Design the local reinforcement where an idler axle leaves the side of a boom.

- The boom's side wall is 6 thick. Measured from the axle, it ends 38 ahead, and its flat reaches 46 up.
- A sloping cut forms its lower edge, from 75 behind and 120 down to 38 ahead and 18 down.
- The axle is a 20 mm pin through both boom walls. It must sit in line with the far wall's hole.
- A keeper plate, 5 thick, 24 × 38, lies on the outside and holds the pin. Its near edge is 7 behind the axle. Two M6 × 12 screws sit 20 behind, 10 above and below.
- The idler loads the pin with 8.9 kN in work, half of it on this side.
- Indoors, 40 a year.

The boom's 6 mm wall is too thin for the keeper's screws, which reach 7 mm beyond the keeper. An 8 mm plate of S235 takes them and stops them 1 mm short of the wall.

It also lengthens the pin's seat to 14 mm, so half the idler's load presses it with 4.5 kN / (20 × 14) = 16 MPa.

The plate is laser-cut, 65 × 56, and reaches 39 behind the axle to back the whole keeper. Its lower front corner is cut at 45°. A square corner would stick out past the boom's sloping edge; this one leaves about 9 mm for the weld.

The 20 mm hole is reamed together with the boom after welding. The M6 holes are tapped right through before welding: once the boom's wall closes them, the lead of a common tap, 2 to 3 mm long, would leave only 5 to 6 mm of full thread, and the screws reach 7 mm in.

The model, in build123d:

```python
"""Axle pad."""

from build123d import *

PAD_T, PAD_OUTLINE = 8, [(-39, -31), (10, -31), (26, -15), (26, 25), (-39, 25)]
KEEPER_SCREWS = [(-20, -10), (-20, 10)]
SHAFT = 20
CUT = Mode.SUBTRACT


def holes(points, d):
    """Round holes in the sketch that is open."""
    with Locations(*points):
        Circle(d / 2, mode=CUT)


with BuildPart() as pad:
    with BuildSketch():
        Polygon(*PAD_OUTLINE, align=None)
        holes([(0, 0)], SHAFT)
        holes(KEEPER_SCREWS, 6)
    extrude(amount=PAD_T)

result = pad.part
```
